Between a sander's dust hood and its tilting table, the lower half of the disc would be open to fingers, and this part closes it while letting dust fall through into the hood. Measured from the deck below the paper's face (x forward, z up), the 380 mm disc is centred at z 270; the hood's sides are at y ±175 outside and flare out at 45 degrees from z 110 behind x 2, and its sloping front ends at x 4, z 225; the cover's legs have their front edges at x 1 and inner faces at y ±197, with moving table brackets outside y ±202. The table's edge has its lowest point at x 6, z 259 when level, rises 0.5 mm at 2 degrees up, and comes down to z 250 at 45 degrees; a 12 mm finger must not pass, and 1,500 are needed a year.

A flat plate in the narrow space in front of the disc is enough. It is 1.5 mm DC01, laser cut, welded to the hood and powder coated with it. Its rear face lies 2.5 mm from the paper and 1.5 mm from the legs' front edges.

The top edge is set by the table. At z 248.5 it clears the table by about 1 mm at 45 degrees down, and the opening is 10.8 mm when level and 11.3 mm at 2 degrees up, so the finger stays out.

The plate reaches y ±198, just over the legs' inner faces and 4 mm short of the brackets. Its lower corners slope at 45 degrees to follow the hood's flare. An opening 336 mm wide, up to z 218, lets the dust through and leaves about 6 mm of plate below the hood's top edge for welding.

CAD program (FreeCAD, mm):

```python
"""Apron, drawn flat: X runs across (the brief's y), Y up from the deck (its z) and Z forward from the rear face (its x 2.5)."""

import FreeCAD as App
import Part
from FreeCAD import Vector

SHEET = 1.5
HOOD_HALF = 175
FLARE_Z = 110
APRON_HALF = 198
APRON_H = 248.5
APRON_OPENING = (336, 218)


def mirrored(half):
    return [(-u, v) for u, v in reversed(half)] + list(half)


opening = Part.makeBox(*APRON_OPENING, SHEET, Vector(-APRON_OPENING[0] / 2, 0, 0))

outline = mirrored([(HOOD_HALF, FLARE_Z - 2), (APRON_HALF, FLARE_Z - 2 + APRON_HALF - HOOD_HALF), (APRON_HALF, APRON_H)])
points = [Vector(u, v, 0) for u, v in outline]
apron = Part.Face(Part.makePolygon(points + points[:1])).extrude(Vector(0, 0, SHEET))
apron = apron.cut(opening)
upright = [e for e in apron.Edges if e.BoundBox.ZLength > SHEET / 2]
apron = apron.makeFillet(2, upright)

result = apron
Part.show(result)
```
